- First gear of a toy's spring motor, driven by a ratchet and carrying up to 74 N mm.
- Datum: a shoulder on the winding shaft. From there the shaft is 4.2 mm in diameter for 0.7 mm, up to a retaining ring. The wheel turns on it while the key winds.
- It drives a steel pinion at 11.2 mm centre distance: 8 leaves, module 0.4, 20°, profile shift +0.3, leaves 2.4 mm wide. The ratio is 1:6.
- Two opposite spring pawls push it. Each is 1.4 mm wide, centred 5.4 mm from the axis, and points along the tangent, counter-clockwise as seen from the retaining ring, with its tip 3.16 mm ahead of the radius line. It slopes at 22° and stands up to 0.64 mm above the wheel's near face. Its outer corner swings at 6.87 mm radius.
- The key should click at least every 45°.
- Greased; 50,000 a year.

A 1:6 ratio on 8 leaves gives 48 teeth. The pinion's profile shift of +0.3 is matched with -0.3 here, which keeps the 11.2 mm centre distance.

The shaft leaves 0.7 mm, so the sheet is 0.6 mm. The tooth load is 74/9.6 = 7.7 N, or roughly 7.7/(0.6 × 0.4 × 0.35) = 92 MPa at the root. Plain mild steel is enough.

Eight windows give a click every 45°. They reach out to 7.2 mm, so the pawls' corners at 6.87 mm swing past their sides. Each is 2.0 mm long, because a pawl at 22° fills about 1.7 mm of it. About 1.2 mm of solid rim remains between the windows' corners and the tooth roots.

Teeth, 4.3 mm bore and windows are blanked in one stroke. That keeps them concentric, and one die makes the whole wheel. Zinc plating and grease finish it.

The part in CadQuery (millimetres):

```python
"""Main wheel."""

from math import acos, cos, degrees, pi, radians, sin, tan
import cadquery as cq

WHEEL_T = 0.6  # stamped wheels
PLAY = 0.1  # a shaft in its hole
MODULE = 0.4
SHIFT = 0.3
BACKLASH = 0.05
MAIN_TEETH = 48


def polar(radius, angle):
    return radius * cos(radians(angle)), radius * sin(radians(angle))


MAIN_SEAT_D = 4.2
RATCHET_T = 0.3
PAWL_L, PAWL_RISE, PAWL_BEND_R = 2.8, 22, 1.2  # a pawl's driving corner stands in the middle of the wheel's thickness
WINDOWS, WINDOW_L, WINDOW_X = 8, 2.0, (4.4, 7.2)  # wide enough for a pawl's outer corner to swing through


def teeth(count, shift, backlash=BACKLASH):
    """Involute teeth of 20 degrees, one of them on +X."""
    pressure, pitch = radians(20), MODULE * count / 2
    base, root, tip = pitch * cos(pressure), pitch - MODULE * (1.25 - shift), pitch + MODULE * (1 + shift)
    thickness = MODULE * (pi / 2 + 2 * shift * tan(pressure)) - backlash
    foot = max(base, root)
    flank = []
    for radius in (foot + (tip - foot) * part for part in (0, 0.15, 0.5, 1)):
        roll = acos(base / radius)
        flank.append((radius, degrees(thickness / (2 * pitch) + tan(pressure) - pressure - tan(roll) + roll)))
    foot_half, tip_half = flank[0][1], flank[-1][1]
    outline = cq.Workplane("XY").moveTo(*polar(root, -foot_half))
    for k in range(count):
        middle = 360 * k / count
        if foot > root:
            outline = outline.lineTo(*polar(foot, middle - foot_half))
        outline = (
            outline.spline([polar(r, middle - half) for r, half in flank[1:]], includeCurrent=True)
            .threePointArc(polar(tip, middle), polar(tip, middle + tip_half))
            .spline([polar(r, middle + half) for r, half in flank[-2::-1]], includeCurrent=True)
        )
        if foot > root:
            outline = outline.lineTo(*polar(root, middle + foot_half))
        outline = outline.threePointArc(
            polar(root, middle + 180 / count), polar(root, middle + 360 / count - foot_half)
        )
    return outline.close()


PAWL_TIP = (PAWL_BEND_R + RATCHET_T) * sin(radians(PAWL_RISE)) + PAWL_L * cos(radians(PAWL_RISE))

wheel = (
    teeth(MAIN_TEETH, -SHIFT)
    .extrude(WHEEL_T)
    .rotate((0, 0, 0), (0, 0, 1), 180 / MAIN_TEETH)
    .cut(cq.Workplane("XY").circle((MAIN_SEAT_D + PLAY) / 2).extrude(WHEEL_T))
)

window = (
    cq.Workplane("XY")
    .box(WINDOW_X[1] - WINDOW_X[0], WINDOW_L, WHEEL_T, centered=(True, True, False))
    .edges("|Z")
    .fillet(0.25)
    .translate((sum(WINDOW_X) / 2, PAWL_TIP + 0.02 - WINDOW_L / 2, 0))
)
for k in range(WINDOWS):
    wheel = wheel.cut(window.rotate((0, 0, 0), (0, 0, 1), 360 * k / WINDOWS))

result = wheel
```
